Design the bottom member of a box-shaped axis beam, 762 mm long; 60 are needed a year. Measure from its front end and from the long edge against which a 5 mm side wall lies. A 12 mm web stands on it from 42 to 54 mm, and takes M5 screws at 47 mm. Below are two column plates, centred at 127 and 702 mm along and 62 mm across; each passes four M6 screws on a pattern 92 mm across by 100 mm along. The rear plate is 112 mm wide and 120 mm long and must lie flat. End caps bring M4 screws at 30 and 94 mm, and the wall brings M3 screws. The axis drive pushes lengthwise with up to 1,090 N. The box is 120 mm wide inside the wall.

A flat bar 120 x 10 in 6061 already has the needed width, so it is only sawn to 762 mm and drilled. No face is milled.

The 10 mm thickness serves three joints. The eight M6 threads for the columns go right through it and share 1,090 N, about 136 N each. The edge takes M3 threads 8 mm deep for the wall, and each end takes two M4 threads 11 mm deep for a cap.

Four M5 screws rise into the web, 22, 247, 472 and 697 mm from the front. The last lies over the rear column plate, so a proud head would lift the beam. All four heads are therefore sunk 5.5 mm, which leaves 4.5 mm of bar under them. Face holes are drilled on the mill, edge and end holes in a jig.

The part in CadQuery (millimetres):

```python
"""Beam floor. x points up, y away from the side wall and z to the front: the underside is x = -80, the wall's edge y = -52 and the front end z = 597."""

import math
import cadquery as cq

COLUMN_Y = (215, 790)
BEAM_Z, BEAM_H, BEAM_LEFT, BEAM_RIGHT, BEAM_FRONT, BEAM_REAR = 1205, 121, -58, 67, 88, 850
BEAM_FLOOR_T = 10
BEAM_WEB_T = 10
BEAM_WALL_T = 5
HEAD_Y = 380
RETAINER_T = 3
BUFFER_T = 5
TRAVERSE_RANGE = (-165, 235)
TRAVERSE_CARRIAGE = 124
TRAVERSE_SEAT = 10
TRAVERSE_Z = 1285
NEAR_STOP = RETAINER_T + BUFFER_T
TRAVERSE_NUT = NEAR_STOP + TRAVERSE_RANGE[1] + TRAVERSE_CARRIAGE
TRAVERSE_Y = HEAD_Y + TRAVERSE_NUT - TRAVERSE_CARRIAGE / 2
BODY_X = (BEAM_Z - TRAVERSE_Z, BEAM_Z + BEAM_H - TRAVERSE_Z)
BODY_Y = (TRAVERSE_SEAT - BEAM_RIGHT, TRAVERSE_SEAT - BEAM_LEFT)
BODY_Z = (TRAVERSE_Y - BEAM_REAR, TRAVERSE_Y - BEAM_FRONT)


def grid(a, b, at=(0, 0)):
    return [(at[0] + i * a / 2, at[1] + j * b / 2) for i in (-1, 1) for j in (-1, 1)]


def pair(a, b=0, at=(0, 0)):
    return [(at[0] + i * a / 2, at[1] + i * b / 2) for i in (-1, 1)]


def shifted(points, *offsets):
    return [(u + a, v + b) for a, b in offsets for u, v in points]


def swapped(points):
    return [(v, u) for u, v in points]


CAP_SCREWS = grid(92, 100)
BEAM_END_SCREWS = pair(0, 64, (BODY_X[0] + BEAM_FLOOR_T / 2, TRAVERSE_SEAT))
BEAM_ROW = range(-100, 576, 225)
WEB_SCREWS = [(-BEAM_WEB_T / 2, z) for z in BEAM_ROW]
WALL_SCREWS = [(BODY_X[0] + BEAM_FLOOR_T / 2, z) for z in BEAM_ROW]  # into the floor
THREAD_PITCH = {3: 0.5, 4: 0.7, 5: 0.8, 6: 1, 8: 1.25}
TAP_DRILL = {3: 2.5, 4: 3.3, 5: 4.2, 6: 5, 8: 6.8}
CLEARANCE_HOLE = {3: 3.4, 4: 4.5, 5: 5.5, 6: 6.6, 8: 9}
COUNTERBORE = {3: 6, 4: 8, 5: 10, 6: 11, 8: 15}


def tapped(body, face, points, m, depth):
    """Blind threaded holes, with the tap drill running on past the thread."""
    return (
        body.copyWorkplane(face)
        .pushPoints(points)
        .hole(m, depth)
        .pushPoints(points)
        .hole(TAP_DRILL[m], depth + math.ceil(3 * THREAD_PITCH[m]))
    )


BAR_Y = (BODY_Y[0] + BEAM_WALL_T, BODY_Y[1])


def on_beam(points):
    """Places in the machine's plan, x from the columns' middle and y rearward, as (y, z) of this program."""
    return [(TRAVERSE_SEAT - x, TRAVERSE_Y - y) for x, y in points]


underside = cq.Workplane("ZY", origin=(BODY_X[0], 0, 0))
wall_edge = cq.Workplane("XZ", origin=(0, BAR_Y[0], 0))
front_end = cq.Workplane("XY", origin=(0, 0, BODY_Z[1]))
rear_end = cq.Workplane("YX", origin=(0, 0, BODY_Z[0]))

part = (
    cq.Workplane("XY", origin=(BODY_X[0], BAR_Y[0], BODY_Z[0]))
    .box(BEAM_FLOOR_T, BAR_Y[1] - BAR_Y[0], BODY_Z[1] - BODY_Z[0], centered=False)
    .copyWorkplane(underside)
    .pushPoints(swapped(WEB_SCREWS))
    .cboreHole(CLEARANCE_HOLE[5], COUNTERBORE[5], 5.5)
    .pushPoints(swapped(on_beam(shifted(CAP_SCREWS, *[(0, y) for y in COLUMN_Y]))))
    .hole(6)
)
part = tapped(part, wall_edge, WALL_SCREWS, 3, 8)
part = tapped(part, front_end, BEAM_END_SCREWS, 4, 11)
part = tapped(part, rear_end, swapped(BEAM_END_SCREWS), 4, 11)

result = part
```
